Above a clean cabinet's chamber sits an air box; this is its right wall. Heights count from the chamber ceiling, depths from the stand's front edge, widths outward from the wall's inner face.

The front post ends on a line from depth 110 mm at the ceiling to 146 mm at the roof, 413.5 mm up. The rear wall's side flange starts at depth 593 mm. The outer casing is at width 83.5 mm. Roof screws: width 14 mm, depths 210, 370 and 530 mm. Window bead screws, from below: width 58.5 mm, depths 151, 351 and 551 mm.

Two M6 sheave axles, 379 mm up at depths 152 and 579 mm, have pads of 60 x 40 mm outside. If the other side's rope fails, each carries up to 115 x 1.414 = 163 N, 33 mm inside the wall.

Between heights 88 and 168 mm the box holds 450 Pa and must be tight. Cables in 14 mm grommets pass at height 225 mm, depths 200, 480 and 540 mm, and at height 35 mm, depth 135 mm. Yearly need: 300.

One folded sheet can be wall, roof seat and window head together. It is 1.5 mm DC01, laser cut, bent twice and powder coated after welding.

Both flanges point outward, so the inside stays flat for the shelves that are welded to it. The lower one is 83.5 mm wide: it reaches the casing, closes the space above the window and takes the bead's three screws. The upper one is 24 mm, with the roof's pilot holes 10 mm from its edge.

The front edge is cut at 5 degrees to meet the post. The rear end runs 6 mm along the rear wall's flange, which gives a lap to weld.

The axles bring 163 x 0.033 = 5.4 N m into thin sheet, and the front hole is only 9 mm from the edge. The wall therefore has plain 6.5 mm holes and leaves the moment to the pads.

All four cable holes lie above or below the pressurised space, so no grommet has to hold 450 Pa.

The part in build123d (millimetres):

```python
"""Right box side."""

from math import cos, radians, tan
from build123d import *

WIDTH = 1460
HEIGHT = 1850
SHEET, BEND = 1.5, 1.5  # casing sheet, inside radius
CORNER = SHEET + BEND
PILOT = 3.3
GROMMET = 14
BASE = 675
SLOPE, POST_Y = 5, -15  # lean of the front, and where it starts
POST_W = 85
POST_D = 58
INNER = WIDTH / 2 - POST_W
LINING = POST_W - SHEET  # from the inner face to the side panel
CEILING = 1435
REAR_Y = 590
REVEAL_Y = REAR_Y + CORNER
TOP = HEIGHT - SHEET  # under the roof
LIP = 24
WINDOW_GASKET = 2
GLASS = 5
PANE_X = INNER + LINING - WINDOW_GASKET - GLASS
BEAD_SCREWS, TAPE = [(200 * k, 17) for k in (-1, 0, 1)], (470, 15, 1)
ROPE_D = 37
SHEAVE_R = 30
SHEAVE_Z = 1814
EYE_T = 2
WEIGHT = (1278, 12, 90)
WEIGHT_Y = 602
WIRE_Z = 1660
SIDE_WIRES = [(200, WIRE_Z), (480, WIRE_Z), (540, WIRE_Z), (135, CEILING + 35)]


def front_y(z, d=0):
    """y at height z, d behind the face of the posts."""
    return POST_Y + (z - BASE) * tan(radians(SLOPE)) + d / cos(radians(SLOPE))


def slant(x, s, d):
    """A place on the sloping front, facing the user."""
    return Pos(0, POST_Y, BASE) * Rot(90 - SLOPE, 0, 0) * Pos(x, s, -d)


WEIGHT_ROPE_Y = WEIGHT_Y + WEIGHT[1] / 2 + EYE_T / 2
SHEAVE_Y = (front_y(SHEAVE_Z, ROPE_D + SHEAVE_R), WEIGHT_ROPE_Y - SHEAVE_R)
ROOF_SCREW_Y = (210, 370, 530)
ROOF_SCREW_IN = 14


def section(*points, radius=CORNER, t=SHEET):
    """Section of bent sheet; the metal lies to the left of the points."""
    with BuildSketch() as strip:
        with BuildLine():
            FilletPolyline(*points, radius=radius)
            offset(amount=t, side=Side.LEFT)
        make_face()
    return strip.sketch


def holes(places, d, plane=Plane.XY, depth=2 * CORNER):
    """Round holes through the sheet that lies at the plane."""
    with Locations(plane), Locations(*places):
        Cylinder(d / 2, depth, mode=Mode.SUBTRACT)


BEAD_X, HEAD_Y = PANE_X - TAPE[2], (front_y(CEILING, POST_D) + REVEAL_Y) / 2


def box_side():
    """Side of the air box."""
    tall, side = TOP - CEILING, Plane.YZ.shift_origin((0, 0, -CEILING))
    with BuildPart() as wall:
        with BuildSketch(Plane.XZ):
            add(section((LIP, tall), (0, tall), (0, 0), (LINING, 0)))
        extrude(amount=-REVEAL_Y - 6)  # laps the rear wall's flange
        split(bisect_by=Plane(Pos(0, 0, -CEILING) * slant(0, 0, POST_D)), keep=Keep.BOTTOM)
        holes([(y, SHEAVE_Z) for y in SHEAVE_Y], 6.5, side)
        holes([(BEAD_X - INNER - v, HEAD_Y + u) for u, v in BEAD_SCREWS], PILOT)
        holes([(ROOF_SCREW_IN, y) for y in ROOF_SCREW_Y], PILOT, Plane.XY.offset(tall))
    return wall.part


with BuildPart() as wall:
    add(box_side())
    holes([(y, z - CEILING) for y, z in SIDE_WIRES], GROMMET, Plane.YZ)

result = wall.part
```
